Two parallel rods guide a small slide; design one of them, 600 a year.

Measure from the front block's outer face. That block is 10 mm thick with a 10 mm H7 through bore, and the rod should end flush with its face. A 6 mm washer, 0.5 mm thick, is screwed into the block beside the rod, 7.5 mm from the rod's axis, with its inner side 5 mm deep; it has to stop the rod from coming forward. The rear block has a 10 mm H7 seat whose mouth is at 135 mm and whose floor is at 144 mm. A 4.5 mm hole leads through the floor for an M4 screw that reaches 8 mm into the rod. A ball bush of 10 mm bore runs between the blocks and puts up to 20 N on the rod. Sag should stay below 0.02 mm. Use is continuous, in clean air.

Balls rolling on a soft rod would dent it, so this is hardened shaft steel, 9.99 mm in diameter to suit the bush and both H7 bores. Only the ends are worked.

Length is 144 mm, from the front face to the seat's floor. Over the free span of 125 mm, 20 N in the middle gives 20 x 125³ / (48 x 205,000 x 491) = 0.008 mm, even without counting the ends as clamped.

The rear end has an M4 thread, 10 mm deep, in the softer core. Its screw draws the rod hard onto the seat's floor, which fixes it lengthwise.

At the front a neck of 8.8 mm runs back 5 mm. The washer reaches to 4.5 mm from the rod's axis: it clears the neck by 0.1 mm and overlaps the shoulder behind it by 0.5 mm. The edges of both end faces are broken by 0.3 mm, so that the rod, pushed in rear end first, enters the bush without harming its seals.

CAD program (OpenSCAD, mm):

```openscad
// Guide rod.

$fn = 96;

PITCH = 0.7;
THREAD_DEPTH = 10;  // of blind holes
EDGE_BREAK = 0.3;
CENTRE_HOLE = 2.5;
SHELF_FRONT = -86;
ROD_D = 10;
ROD_NECK_D = 8.8;
ROD_NECK_L = 5;
ROD_FIT = 0.01;  // g6
ROD_SEAT = 9;
ROD_THREAD = 4;  // a screw draws each rod onto the floor of its seat in the rear block
REAR_BLOCK_Y = 49;
ROD_L = REAR_BLOCK_Y + ROD_SEAT - SHELF_FRONT;

eps = 0.01;

// Revolves a closed profile of [diameter, z] about z.
module turned(profile)
    rotate_extrude()
        polygon([for (p = profile) [p[0] / 2, p[1]]]);

// A hole down from the origin.
module drilled(d, depth)
    translate([0, 0, -depth])
        cylinder(d = d, h = depth + eps);

// A blind thread, with the tap drill running on for two pitches.
module tapped(m, depth = THREAD_DEPTH) {
    drilled(m - PITCH, depth + 2 * PITCH);
    drilled(m, depth);
}

d = ROD_D - ROD_FIT;

difference() {
    turned([
        [0, CENTRE_HOLE * cos(30)],
        [CENTRE_HOLE, 0],
        [ROD_NECK_D - 2 * EDGE_BREAK, 0],
        [ROD_NECK_D, EDGE_BREAK],
        [ROD_NECK_D, ROD_NECK_L],
        [d, ROD_NECK_L],
        [d, ROD_L - EDGE_BREAK],
        [d - 2 * EDGE_BREAK, ROD_L],
        [0, ROD_L]
    ]);
    translate([0, 0, ROD_L])
        tapped(ROD_THREAD);
}
```
